- Job: stiffen the thin sheet floor of a battery tray under one row of blocks.
- The row is two blocks of 21 kg, each 260 mm long, centred 144 mm either side of the rib's middle.
- The tray's side walls, 555 mm apart, hang on slides and carry the rib's ends through the floor. The floor's underside is flat over 548.8 mm between its bends.
- The rib is joined to that underside. Nuts leave 86 mm free on each side of the row's centre line.
- The nearest thing below is 33 mm under the floor, and the tray slides over it.
- Sag under load: 2 mm at most.
- Indoors and dry. 20,000 a year.

A row weighs 2 x 21 x 9.81 = 412 N over a span of 555 mm. A hat section suits this: two brims lie flat on the floor for spot welds, and the crown puts metal well below them. At 20 mm deep it leaves 13 mm over whatever the tray passes.

With 1.5 mm sheet, a crown of 36 mm and brims of 16 mm, the second moment of area is about 9,900 mm⁴. The moment is 412 x 0.555 / 8 = 29 N m, which gives about 29 MPa, and the sag is 0.4 mm. The floor's own help is not counted.

The length is 548 mm, so the brims end just short of the floor's bends and lie flat throughout.

The section is constant and has no holes. At 20,000 a year, roll forming from galvanised strip and cutting to length is the natural process.

CAD program (FreeCAD, mm):

```python
"""Shelf rib."""

import math

import FreeCAD as App
import Part
from FreeCAD import Vector

Z = Vector(0, 0, 1)
TRAY_T = 1.5
RIB_L, RIB_W, RIB_H, RIB_BRIM = 548, 36, 20, 16


def rounded(corners, radii):
    """The face inside an outline whose corners are square, each rounded to its radius or left sharp at 0."""
    arcs, ends = [], []
    for i, (corner, r) in enumerate(zip(corners, radii)):
        back = (corners[i - 1] - corner).normalize() * r
        ahead = (corners[(i + 1) % len(corners)] - corner).normalize() * r
        start, end = corner + back, corner + ahead
        ends.append((start, end))
        if r:
            middle = corner + (back + ahead) * (1 - math.sqrt(0.5))
            arcs.append(Part.Arc(start, middle, end).toShape())
        else:
            arcs.append(None)
    edges = []
    for i, arc in enumerate(arcs):
        edges.append(Part.LineSegment(ends[i - 1][1], ends[i][0]).toShape())
        if arc:
            edges.append(arc)
    return Part.Face(Part.Wire(edges))


def folded(points, t, r=None):
    """The section of a sheet bent square, inside radius r or else t: one face runs through the points, and the metal lies to its left."""
    r = r or t
    near = [Vector(*point) for point in points]
    left = [Z.cross(b - a).normalize() * t for a, b in zip(near, near[1:])]
    far = [point + a + b for point, a, b in zip(near, [Vector(), *left], [*left, Vector()])]
    near_radii = [r + t if a.cross(b).z > 0 else r for a, b in zip(left, left[1:])]
    far_radii = [r if a.cross(b).z > 0 else r + t for a, b in zip(left, left[1:])]
    return rounded([*near, *reversed(far)], [0, *near_radii, 0, 0, *reversed(far_radii), 0])


def hat(width, height, brim, t, r=None):
    """A hat section, with its crown on y = 0 and its brims up to y = height."""
    half, under = width / 2, height - t
    return folded([(-half - brim, under), (-half, under), (-half, 0), (half, 0), (half, under), (half + brim, under)], t, r)


section = hat(RIB_W, RIB_H, RIB_BRIM, TRAY_T)
# Stand the section up in the YZ plane, at the low end of the rib
section.Placement = App.Placement(Vector(-RIB_L / 2, 0, 0), App.Rotation(Vector(1, 1, 1), 120))
rib = section.extrude(Vector(RIB_L, 0, 0))

result = rib
Part.show(result)
```
